A strapped-on battery must not slide or chafe on the metal top deck of a small drone. Design the pad between them; it must stay on the deck when the battery is off. 400 a year.

Datum: the craft's centre on the deck's top, x across, y aft. The deck is 2 mm thick and about 31 mm wide as far aft as y = 15; from there it narrows evenly, to 28 mm at y = 51. Forward, a camera mount begins at y = −22.5; aft, screw heads begin at y = 60. Between them the deck has two windows: one from y = 13.5 to 44, 23 mm wide in front and 20.4 behind, the other from y = −17.5 to 10.5, 23.4 mm wide. Only the metal round them can support or hold the pad.

The battery weighs up to 130 g and presses with ten times its weight. A 15 mm strap pulls it down. Expect dust, sun and frequent battery changes. The craft is over its mass target, so spare every gram.

Grip and give both point to rubber, pressed in a shut mould. The pad runs from y = −19.5 to 51 and is up to 28.6 mm wide, inside the deck's edge and clear of mount and screws.

It is 3 mm thick where it rests on metal. Over the two windows rubber below would carry nothing, so the pad is hollow there and keeps a 1 mm skin. The hollows follow the windows' outlines, so all the metal under the pad stays available for glue. The battery still meets one closed surface on top.

The rim and cross rib rest on some 630 mm² of metal. The rounded edge leaves them about 400 mm² of flat top, so 13 N presses there with about 0.03 MPa, which rubber bears easily. The upper edge is rounded by 1.2 mm, so that battery and strap don't catch and peel it. All hollows open downward, and the pad lifts straight out of its mould.

CAD program (build123d, mm):

```python
"""Battery pad."""

from build123d import *

TOP_WINDOWS = [[(10.2, 44, 3), (11.5, 13.5, 3)], [(11.7, 10.5, 3), (11.7, -17.5, 3)], [(2.8, -24, 2), (2.8, -32.5, 2)]]  # under pad and mount
PAD_EDGE, PAD_T, PAD_ROUND = [(12.4, 51, 2.5), (14.3, 10, 60), (14.3, -19.5, 3)], 3, 1.2
PAD_SKIN = 1  # the pad is hollow over the top plate's windows


def rounded(corners):
    """A polygon through (x, y, corner radius)."""
    with BuildSketch(mode=Mode.PRIVATE) as sketch:
        with BuildLine():
            Polyline(*[c[:2] for c in corners], close=True)
        make_face()
        for x, y, r in corners:
            if r:
                fillet(sketch.vertices().sort_by_distance((x, y, 0))[0], r)
    face = sketch.sketch.face()
    return face if face.normal_at().Z > 0 else -face


def symmetric(half):
    return rounded(half + [(-x, y, r) for x, y, r in reversed(half) if x])


with BuildPart() as pad:
    extrude(symmetric(PAD_EDGE), PAD_T, dir=(0, 0, 1))
    fillet(pad.faces().sort_by(Axis.Z)[-1].edges(), PAD_ROUND)
    extrude([symmetric(half) for half in TOP_WINDOWS[:2]], PAD_T - PAD_SKIN, dir=(0, 0, 1), mode=Mode.SUBTRACT)

result = pad.part
```
